- Needed: 15,000 a year, for slim actuators that bend the elbow and wrist of a toy robot arm and close its gripper.
- The part turns in place and moves a nut, pushing as well as pulling: up to 48 N either way when blocked, with at most 120 N mm of torque.
- Datum: the actuator's rear pivot, distances along the axis.
- Coupling: 2.47 mm bore, open from 8.6 to 11.6 mm; it turns the part.
- Rear stop: a plastic clip whose front face is at 11.5 mm, with a 4.6 mm opening.
- Front stop: the housing's bore steps from 6.8 to 5.8 mm at 12.9 mm.
- Nut: 3 mm thread, 0.8 mm lead, 6 mm long; it covers 13.1 to 19.1 mm when in and 39.1 to 45.1 mm when out.
- An axle of 4.8 mm crosses the nut's tube at 48 mm when in.
- Runs dry, indoors.

Thrust comes from both sides, so one flange has to work between the clip and the step in the bore. I make it 1.2 mm thick, from 11.6 to 12.8 mm, with 0.1 mm of play at each face. Its 6.5 mm diameter turns freely in the 6.8 mm bore and overlaps the step by 0.35 mm all round: 48 N on 6.8 mm² is 7 MPa, which a plastic housing bears.

The blank is 2.5 mm wire of cold-heading steel C10C, a press fit in the coupling, knurled against slipping. The flange takes 8.1 mm of that wire, 3.2 diameters, too much to upset at once without buckling, so it is headed in two blows. The neck in front of the flange is then turned, the 3 mm thread rolled and the screw zinc plated.

The tip ends at 45.1 mm. There the nut is fully engaged when out, and the cross axle is still cleared by 0.5 mm when in.

At the other end the nut reaches back to 13.1 mm when in. Even with a thread that began at 13.6 mm, one lead clear of the flange, its core hole of about 2.1 mm would jam on plain 2.5 mm wire over that last 0.5 mm. So the screw has a 2 mm neck, as thin as the thread's root, from the flange to 14.4 mm; its two leads of length also leave room for the rolled thread's run-out. With 48 N and 120 N mm on it at once, the neck is stressed to about 133 MPa, and this steel yields at 180 MPa even as hot rolled. The 4.7 mm of thread left in the nut when in, over five turns less the 1 mm slit across them, bears 48 N at about 3.1 MPa.

The model, in build123d, draws only the screw:

```python
"""Small screw."""

from build123d import *

SMALL_THREAD = 3
SMALL_LEAD = 0.8
SMALL_WIRE = 2.5
SMALL_NECK = 2.0  # it clears the nut's core hole
SMALL_TIP = 45.1
SMALL_MOUTH = 6.8
SMALL_SHANK = 8.7
SMALL_FLANGE = (11.6, 12.8)


def turned(profile, axis=Axis.Z):
    """A solid of revolution from (radius, place along the axis) points, about z or x."""
    with BuildPart() as body:
        with BuildSketch(Plane.XZ):
            Polygon(*(profile if axis == Axis.Z else [(x, r) for r, x in profile]), align=None)
        revolve(axis=axis)
    return body.part


SMALL_THREAD_FROM = SMALL_FLANGE[1] + 2 * SMALL_LEAD  # the neck before it takes the thread's run-out


def small_screw_outline(thread_d):
    r, neck, collar, (back, front) = SMALL_WIRE / 2, SMALL_NECK / 2, SMALL_MOUTH / 2 - 0.15, SMALL_FLANGE
    return [(0, SMALL_SHANK), (r, SMALL_SHANK), (r, back), (collar, back), (collar, front), (neck, front), (neck, SMALL_THREAD_FROM), (thread_d / 2, SMALL_THREAD_FROM), (thread_d / 2, SMALL_TIP), (0, SMALL_TIP)]


with BuildPart() as screw:
    add(turned(small_screw_outline(SMALL_THREAD), Axis.X))

result = screw.part
```
